Locking plate for a key lock; three per lock, 60,000 a year. Datum: the plug's axis, y up, seen from the front.

The plate slides up and down in a slot through the plug, at least 5.5 wide and 1.3 along the axis. The plug is 11.85 across and turns in a 12 bore. That bore has a groove below, 5.9 wide, down to y = -6.5.

With the key in, the plate must lie wholly inside the plug. The key passes through it: 2.2 thick, back at y = -3.8, and its cut at y = 2.5 carries the plate. Without the key it drops 1.2 into the groove and locks.

A spring, 1.6 across, stands at x = 3.6 and pushes down with under 0.5 N. With the key in, its lower end is at y = -1.5. The room there reaches x = 4.5.

Someone will try a screwdriver: allow 2 N m on the plug, shared by these three plates at radius 6. The lock's two other plates are open forks and don't count.

The plate is a closed frame, 5.4 x 10.4, blanked from 1.2 mm brass and tumbled. Brass slides well on the key and doesn't rust in a hosed lock.

The window is 2.6 wide, 0.2 clear of the key on each side. Its upper edge, at y = 2.5, rests on the key's cut; its lower edge, at -4.0, clears the key's back by 0.2. With rounded corners the frame's outline stays within radius 5.7, inside the plug's 5.9.

Dropped by 1.2, its lower edge stands at -6.4, about at the groove's floor, and its corners reach 0.8 past the bore. Forcing puts 2000 / 3 / 6 = 111 N on each plate. The closed lower bar takes that across 5.4 x 1.2 mm, about 17 MPa, where two loose prongs could bend.

The bar is 1.2 high, one strip thickness, which is as narrow as I want to pierce. A tab at the side, out to x = 4.3, carries the spring.

The part in build123d (millimetres):

```python
"""High tumbler."""

from build123d import *

PLAY = 0.1
TUMBLER_W = 5.4
TUMBLER_H = 10.4
TUMBLER_T = 1.2
TAB_X = 4.3
TAB_Y = -1.5
TAB_H = 1.3
KEY_T = 2.2
KEY_BACK = -3.8
HIGH = 2.5


def tumbler_blank(cut):
    """Outline and window. High tumblers are closed frames, which bear forcing; low ones are forks, which rise past the key's back."""
    x, y, gate = TUMBLER_W / 2, TUMBLER_H / 2, KEY_T / 2 + 2 * PLAY
    sill = KEY_BACK - 2 * PLAY if cut == HIGH else -y
    window = [(-gate, sill, 0.2), (-gate, cut, 0.2), (gate, cut, 0.2), (gate, sill, 0.2)]
    rim = [(x, -y, 0.5), (x, TAB_Y - TAB_H, 0.3), (TAB_X, TAB_Y - TAB_H, 0.6), (TAB_X, TAB_Y, 0.2), (x, TAB_Y, 0.1), (x, y, 0.6), (-x, y, 0.6), (-x, -y, 0.5)]
    return (rim, window) if cut == HIGH else (rim + window, None)


def outline(corners, mode=Mode.ADD):
    """Sketches a polygon with rounded corners."""
    with BuildLine(mode=Mode.PRIVATE) as line:
        FilletPolyline(*[c[:2] for c in corners], radius=[c[2] for c in corners], close=True)
    make_face(line.edges(), mode=mode)


cut = HIGH

rim, window = tumbler_blank(cut)
with BuildPart() as tumbler:
    with BuildSketch():
        outline(rim)
        if window:
            outline(window, Mode.SUBTRACT)
    extrude(amount=TUMBLER_T)

result = tumbler.part
```
